The front of a mains-fed bench supply needs a closing plate that carries its controls. Positions are in mm from the middle, seen from the front, x to the right and y up.

- Case: an aluminium extrusion, 138 by 67 mm, with screw ports at x = −66, 0 and 66, y = ±30.5. The M2.5 screws have countersunk heads of 4.7 mm that must end flush.
- Output socket M12 at (−33, −14.5).
- Lamp, 3 mm, at (−6, −20).
- Speed potentiometer, M7 bush, at (48.5, −14.5). Its locking tab, 2.6 mm wide, stands 7.3 mm to the left and reaches 1.8 mm forward.
- A fascia, 126 by 56 mm, is glued on the front.

The plate is exposed metal, so it needs a lasting earth connection for two M3 ring terminals inside, with nothing showing in front. Users push plugs in and turn the knob, indoors. Plan for 4,000 a year.

Everything here is flat but the six countersinks, so I cut the plate from 2 mm aluminium 5052-H32 by laser and countersink the screw holes afterwards. No tool has to be paid for, and a moved hole costs nothing. The outline follows the case, with 1 mm corners.

The thickness comes from the screws and the tab. A plain 90 degree countersink from 2.7 to 4.7 mm is 1 mm deep, and that is too shallow: a standard M2.5 head has a straight edge of up to 0.4 mm above its cone, and would stand that far proud. So the countersinks are 1.45 mm deep, sunk with a 5 mm cutter that goes in 0.3 mm past its full width. The head then ends 0.05 mm below the face, and 0.55 mm is left under it. The potentiometer's tab reaches 1.8 mm forward, so it ends inside the plate. Its 3.2 mm hole keeps the potentiometer from turning with the knob.

Socket, lamp and bush get 12.2, 3.2 and 7.2 mm.

The plate is anodised black, and anodising insulates, so the case screws can't be trusted as earth. A flush M3 clinch stud is pressed into a 3 mm hole at (24, 8). Stud and tab hole both lie under the fascia, while the six screws stay outside it and can be reached.

The model, in build123d:

```python
"""Front plate."""

from build123d import *

BASE = (Align.CENTER, Align.CENTER, Align.MIN)
SOCKET_HOLE = 12.2
BOX_W = 138
BOX_H = 67
PANEL_T = 2
BOX_R = 1
PORT_INSET = 3
PORTS = [(x * (BOX_W / 2 - PORT_INSET), y * (BOX_H / 2 - PORT_INSET)) for y in (-1, 1) for x in (-1, 0, 1)]
CASE_SCREW_SINK, SINK_EDGE = 5, 0.3  # the cutter goes in past its full width, to sink the head's straight edge too
CASE_SCREW_HOLE = 2.7
OUTLET_AT, LAMP_AT, KNOB_AT = (-33, -14.5), (-6, -20), (48.5, -14.5)
LAMP_HOLE = 3.2
POT_HOLE = 7.2
STUD_D = 3
PLATE_STUD_AT = (24, 8)
POT_TAB_X, POT_TAB_HOLE = -7.3, 3.2  # keeps the potentiometer from turning


def panel(face):
    """An end panel from its outline, countersunk for the six case screws."""
    with BuildPart() as part:
        extrude(face, PANEL_T, dir=(0, 0, 1))
        with Locations(*[(*at, PANEL_T - SINK_EDGE) for at in PORTS]):
            Cylinder(CASE_SCREW_SINK / 2, SINK_EDGE, align=BASE, mode=Mode.SUBTRACT)
            CounterSinkHole(CASE_SCREW_HOLE / 2, CASE_SCREW_SINK / 2, counter_sink_angle=90)
    return part.part


def front_outline(width, height):
    with BuildSketch() as outline:
        RectangleRounded(width, height, BOX_R)
        for at, diameter in ((OUTLET_AT, SOCKET_HOLE), (LAMP_AT, LAMP_HOLE), (KNOB_AT, POT_HOLE)):
            with Locations(at):
                Circle(diameter / 2, mode=Mode.SUBTRACT)
    return outline.sketch


with BuildPart() as part:
    add(panel(front_outline(BOX_W, BOX_H)))
    for at, diameter in ((PLATE_STUD_AT, STUD_D), ((KNOB_AT[0] + POT_TAB_X, KNOB_AT[1]), POT_TAB_HOLE)):
        with Locations(at):
            Cylinder(diameter / 2, PANEL_T, align=BASE, mode=Mode.SUBTRACT)

result = part.part
```
